The moving member of an air check valve: the opposite valve pushes its front face in by 8 mm, and a spring returns it flush. All depths are from that face when shut.

- Housing: 26 mm mouth, 2.5 deep, then a metal seat opening at 30° to the axis to 29 mm diameter, then a 32 mm chamber.
- Guide: a hub 14 mm across with an 8 mm bore, from 15.5 to 34 mm deep. It must end the stroke.
- Spring: 15 mm inside, 19 mm outside, from 5.5 to 31 mm deep, 43 N shut and 88 N open.
- Rubber lip, bonded on: 24 mm inside, from 3.36 to 5.5 mm deep. It must not set the shut position.

7 bar presses from behind, about 420 N. Moist air, 500,000 strokes. We build 600 a year.

The shut position has to come from metal, as rubber would creep under 420 N. So the 25.92 mm face runs into a short cone at the seat's own 30°, which lands on the seat and stops the face flush. The cone ends in a 26.7 mm collar, which leaves the lip little gap to creep into. Behind the collar, a rebate down to 24 mm takes the rubber.

A 14 mm boss reaches 7.5 mm deep. It centres the spring, and it meets the guide's hub at 15.5 mm, exactly 8 mm later.

The stem is 7.94 mm, for 0.06 mm of play, and reaches 28 mm deep. That keeps 12.5 mm of it in the guide when shut and the full 18.5 mm when open.

I turn stem, rebate, cone and head in one chucking from 303 stainless, so that the cone is true to the stem. Passivation follows.

CAD program (FreeCAD, mm):

```python
"""Poppet. Origin: its face, which the mating valve pushes."""

import math
import FreeCAD as App
import Part
from FreeCAD import Vector

EDGE = 0.5
FINE_EDGE = 0.2
MOUTH_D, POPPET_PLAY = 26, 0.08
MOUTH_L = 2.5
VALVE_SEAT_ANGLE = 30
COLLAR_D, COLLAR_LAND = 26.7, 0.25  # the cone that stops the poppet flush, and leaves its seal no gap to creep into
POPPET_T, HUB_D, BOSS_T = 5.5, 14, 2
SEAL_BORE = 24
STEM_D, STEM_PLAY, POPPET_L = 8, 0.06, 28


def tan(degrees):
    return math.tan(math.radians(degrees))


POPPET_D = MOUTH_D - POPPET_PLAY
POPPET_CONE_AT, COLLAR_AT = (MOUTH_L + (d - MOUTH_D) / 2 / tan(VALVE_SEAT_ANGLE) for d in (POPPET_D, COLLAR_D))
SEAL_AT = COLLAR_AT + COLLAR_LAND

stem_r = (STEM_D - STEM_PLAY) / 2
boss_z = -POPPET_T - BOSS_T

# Half section: radius, z
profile = [
    (0, 0),
    # Spring boss and stem
    (0, -POPPET_L),
    (stem_r - EDGE, -POPPET_L),
    (stem_r, -POPPET_L + EDGE),
    (stem_r, boss_z),
    (HUB_D / 2 - EDGE, boss_z),
    (HUB_D / 2, boss_z + EDGE),
    (HUB_D / 2, -POPPET_T),
    # Seal groove, collar and cone
    (SEAL_BORE / 2, -POPPET_T),
    (SEAL_BORE / 2, -SEAL_AT),
    (COLLAR_D / 2, -SEAL_AT),
    (COLLAR_D / 2, -COLLAR_AT),
    (POPPET_D / 2, -POPPET_CONE_AT),
    (POPPET_D / 2, -FINE_EDGE),
    (POPPET_D / 2 - FINE_EDGE, 0),
]
points = [Vector(r, 0, z) for r, z in profile]
section = Part.Face(Part.makePolygon(points + points[:1]))
poppet = section.revolve(Vector(0, 0, 0), Vector(0, 0, 1), 360)

result = poppet
Part.show(result)
```
